We need 200 pieces a year to carry the torque of a robot's knee or hip drive across to the thigh's side plate. With the drive's output face as datum, the flange there is 98 mm across with a 40 mm recess 3 mm deep and eight M6 threads on a 76 mm circle, and the plate's inner face lies 31 mm further out, 10 mm thick, with a 40 mm bore and eight matching holes. The drive can peak at 484 N m in either direction, a 7 mm cable leaves through the middle and turns away beyond the plate, and the piece turns within a 93 mm round opening in a fixed cover, indoors and dry.

Everything here is round and on one axis, so the hub is turned from 6061 bar and then drilled. It is 31 mm long between its faces.

A 39.96 mm spigot, 2 mm long, stands on each end. One enters the flange's recess and the other the plate's bore, so the plate is centred on the drive and the screws only have to clamp.

Eight 6.6 mm holes run right through, so one set of long M6 screws clamps plate, hub and flange together. At the 484 N m peak each screw's share is 484 / (8 × 0.038) = 1.6 kN. At a friction coefficient of 0.15 that asks for 10.6 kN of preload, which a class 12.9 M6 screw can give.

The outside is 90 mm: 3.7 mm of metal beyond the holes, and 1.5 mm clear of the cover all round. The 30 mm bore gives the cable room to start its bend.

The model, in OpenSCAD:

```openscad
// Leg drive hub.

$fn = 192;

// The leg drive's output flange
out_circle = 76;
out_count = 8;
recess = 40;

SLIP = 0.04;
SPIGOT = 2;
LEAD = 0.4;
CLEAR_6 = 6.6;
LEG_OUT = 47;
HUB_END = 78;
HUB_D = 90;
LEG_SCREWS_FIRST = 22.5;

length = HUB_END - LEG_OUT;
r = HUB_D / 2;
pilot = (recess - SLIP) / 2;
inner = 15;
eps = 0.01;

module output_holes() {
    for (k = [0 : out_count - 1])
        rotate([0, 0, LEG_SCREWS_FIRST + 360 * k / out_count])
            translate([out_circle / 2, 0, -eps])
                cylinder(d = CLEAR_6, h = length + 2 * eps);
}

// Spans from the output flange to the thigh plate.
module drive_hub() {
    difference() {
        rotate_extrude()
            polygon([
                [inner, -SPIGOT],
                [pilot - LEAD, -SPIGOT],
                [pilot, LEAD - SPIGOT],
                [pilot, 0],
                [r, 0],
                [r, length],
                [pilot, length],
                [pilot, length + SPIGOT - LEAD],
                [pilot - LEAD, length + SPIGOT],
                [inner, length + SPIGOT]
            ]);
        output_holes();
    }
}

drive_hub();
```
